In each leg of our positioning platform a servo motor sits between a foot plate and a motor plate. The leg's thrust, up to 8.1 kN, must go round the motor, not through it. Two of these parts do that, one on each side.

Datum: the leg's axis and the foot plate's face. The motor plate's face is 162 mm further on and must be parallel to it. Both plates measure 77 x 102 mm, and the part should stay within that outline. The motor is 70 mm square, centred on the axis. On each side, 43.5 mm from the axis along the plates' long direction, both plates have two M6 screws at ±25 mm across and two 5 mm dowels at ±10 mm, which stand out 8 mm.

A small socket plate lies across the leg's inner side, 38.5 mm from the axis; it needs one M3 thread in this part, 142 mm up. Indoor use; 480 a year.

Thrust is no problem here: half of 8.1 kN on 77 x 15 mm is 3.5 MPa. What counts is that the two ends are parallel and located, and that the motor fits between. So it is a plain bar of 6061-T6, milled all round with both ends from one cut, then black anodised.

The 15 mm thickness leaves 4.5 mm of metal on each side of an M6 thread. With its middle 43.5 mm from the axis, the plate clears the motor by 1 mm and ends flush with the outline at 51 mm.

Each end has two M6 threads, 15 mm deep, and two dowel holes of 5.03 mm, 10 mm deep. The dowels slip in, so the plate comes off for motor service without a puller, once the foot plate is unscrewed and drawn off; until then the dowels at both ends hold it. Both ends are alike. The M3 thread for the socket plate is in one edge, 142 mm from the foot.

The part in build123d (millimetres):

```python
"""Side plate.

The origin is the middle of the end on the foot plate's face, 43.5 from the leg's axis; z runs to the motor plate, and -x is the leg's inner side.
FOOT_AT and SOCKET_SCREW_AT count from the leg's lower pin, 53 below that face.
"""

import math
from build123d import *

LEAD_IN = 0.5  # chamfer at the dowel holes
SLIP = 0.03  # clearance of a dowel, added to its hole
PITCH = {3: 0.5, 4: 0.7, 5: 0.8, 6: 1.0, 8: 1.25, 12: 1.75, 20: 2.5}
FOOT_AT = 38
PLATE_T = 15
SIDE_L = 162
SIDE_AT = FOOT_AT + PLATE_T
CAGE_X = 77
CAGE_SCREW_X = 25
CAGE_DOWEL_X = 10
CAGE_DOWEL = 5
CAGE_DOWEL_SEAT, CAGE_DOWEL_HOLE = 8, CAGE_DOWEL + SLIP  # pressed into foot plate and motor plate, the dowels slip into the side plates
SOCKET_SCREW_AT = 195
LOW = (Align.CENTER, Align.CENTER, Align.MIN)


def corners(profile):
    """The (radius, z) corners of a lathe profile of (diameter, z) or (diameter, z, chamfer)."""
    points, out = [Vector(p[0] / 2, p[1]) for p in profile], []
    for k, (point, given) in enumerate(zip(points, profile)):
        near = (points[k - 1], points[(k + 1) % len(points)])
        out += [point + (n - point).normalized() * given[2] for n in near] if len(given) > 2 else [point]
    return [(p.X, p.Y) for p in out]


def section(profile):
    """Half section of a round piece, to be revolved about z."""
    with BuildSketch(Plane.XZ) as sketch:
        with BuildLine():
            Polyline(corners(profile), close=True)
        make_face()
    return sketch.sketch


def tap_drill(d):
    return math.ceil(round((d - PITCH[d]) * 10, 3)) / 10


def drill_depth(d, depth):
    return depth + math.ceil(3 * PITCH[d])


def slope(angle):
    return math.tan(math.radians(angle))


def bore(plane, points, *steps, lead_in=0, angle=45):
    """Cuts stepped holes of (diameter, depth) down from a plane."""
    profile, top = [(0, 0)], 0
    for d, depth in steps:
        profile += [(d, -top), (d, -depth)]
        top = depth
    if lead_in:
        profile[1:2] = [(steps[0][0] + 2 * lead_in, 0), (steps[0][0], -lead_in / slope(angle))]
    tool = Solid.revolve(section(profile + [(0, -top)]).face(), 360, Axis.Z)
    add([tool.moved(Location(plane) * Pos(*p)) for p in points], mode=Mode.SUBTRACT)


def tapped(plane, points, d, depth):
    bore(plane, points, (d, depth), (tap_drill(d), drill_depth(d, depth)))


def top(z):
    return Plane.XY.offset(z)


def under(z):
    """Looks down; y is reversed."""
    return Plane((0, 0, z), (1, 0, 0), (0, 0, -1))


MIDDLE = [(0, 0)]
SIDE_THREAD_L = 15
COVER_THREAD_L = 6


def inner_face(width, z):
    """Looks out of the leg's inner face at that height; its x runs through the plate's thickness, its y toward the foot plate."""
    return Plane((-width / 2, 0, z), (0, 1, 0), (-1, 0, 0))


with BuildPart() as plate:
    Box(CAGE_X, PLATE_T, SIDE_L, align=LOW)
    for end in (top(SIDE_L), under(0)):
        tapped(end, [(CAGE_SCREW_X, 0), (-CAGE_SCREW_X, 0)], 6, SIDE_THREAD_L)
        bore(end, [(CAGE_DOWEL_X, 0), (-CAGE_DOWEL_X, 0)], (CAGE_DOWEL_HOLE, CAGE_DOWEL_SEAT + 2), lead_in=LEAD_IN)
    tapped(inner_face(CAGE_X, SOCKET_SCREW_AT - SIDE_AT), MIDDLE, 3, COVER_THREAD_L)  # for the socket plate

result = plate.part
```
